- Finger grip for the screw that locks the pan of a small tripod head.
- The screw is 5 mm stainless steel with a knurled outer end. It lies level, 13.5 mm above the tripod's top plate.
- Distances from the head's vertical axis, with the pan locked: housing wall at 18.5 mm, outer end of the screw at 30.1 mm. Leave some 0.8 mm to the wall for wear of the brake.
- The base below has its top edge 7.5 mm above the plate and reaches 20.2 mm from the axis. Fingers must not rub on it or hide its scale.
- Torque by hand: 0.5 N·m, both ways, without slipping on the screw.
- Sweaty hands, occasional drizzle.
- Quantity: 5,000 a year.

A hand has to put 0.5 N·m on a small knob close above the base. I make the head 15 mm across and 14 mm long, which stays 6 mm above the tripod plate. A neck 9 mm thick and 5 mm long carries it outward, so that fingers work beyond the base's rim.

The knob is turned from stock ribbed rod in 6061-T6 and anodised. The 48 straight ribs are 0.35 mm deep. They run out at a chamfer on the neck side. On the outer side, next to a plain, rounded rim 1.2 mm wide, they stand 0.4 mm above it, and square ends would be sharp to the fingers. So a chamfer of 0.4 mm at 45 degrees takes them down to the rim.

The hole is 4.95 mm wide and 10.8 mm deep. The 5 mm knurled screw is pressed to its floor, which sets the 0.8 mm gap to the housing without measuring. The hole is blind, so the outer face stays whole.

The part in CadQuery (millimetres):

```python
"""Pan knob."""

import cadquery as cq

SCREW = 5
PLAY = 0.1
HUB_D = 25
SHOE_T = 1.6
PAN_SCREW_X = HUB_D / 2 + SHOE_T
PAN_SCREW_L = 16
PAN_KNOB = dict(d=15, length=14, ribs=48, neck_d=9, neck_l=5)
RIB_DEPTH, RIB_GAP, KNOB_CHAMFER, KNOB_RIM, KNOB_ROUND = 0.35, 0.7, 1, 1.2, 0.8
PAN_NECK_X = 19.3
KNURL_GRIP = 0.05
PAN_HOLE_L = PAN_SCREW_X + PAN_SCREW_L - PAN_NECK_X


def rib_grooves(d, length, ribs):
    groove = (
        cq.Workplane("XY")
        .polyline([(-RIB_DEPTH, 0), (RIB_DEPTH, -RIB_GAP), (RIB_DEPTH, RIB_GAP)])
        .close()
        .extrude(length)
        .val()
    )
    return (
        cq.Workplane("XY")
        .polarArray(d / 2, 180 / ribs, 360, ribs)
        .eachpoint(lambda loc: groove.moved(loc))
    )


def knob_blank(d, length, ribs, neck_d, neck_l):
    """A straight-ribbed head with a plain, rounded rim, on a neck whose end is at z = 0."""
    head = (
        cq.Workplane("XY", origin=(0, 0, neck_l))
        .circle(d / 2)
        .extrude(length - KNOB_RIM)
        .faces("<Z")
        .chamfer(KNOB_CHAMFER)
        .faces(">Z")
        .chamfer(RIB_DEPTH + PLAY / 2)  # takes the ribs' ends down to the rim
        .cut(rib_grooves(d, neck_l + length, ribs))
    )
    neck = cq.Workplane("XY").circle(neck_d / 2).extrude(neck_l)
    rim = (
        cq.Workplane("XY", origin=(0, 0, neck_l + length - KNOB_RIM))
        .circle(d / 2 - RIB_DEPTH - PLAY / 2)
        .extrude(KNOB_RIM)
        .faces(">Z")
        .edges()
        .fillet(KNOB_ROUND)
    )
    return head.union(neck).union(rim)


sizes = PAN_KNOB
screw = SCREW
depth = PAN_HOLE_L

hole = cq.Workplane("XY").circle((screw - KNURL_GRIP) / 2).extrude(depth)

result = knob_blank(**sizes).cut(hole)
```
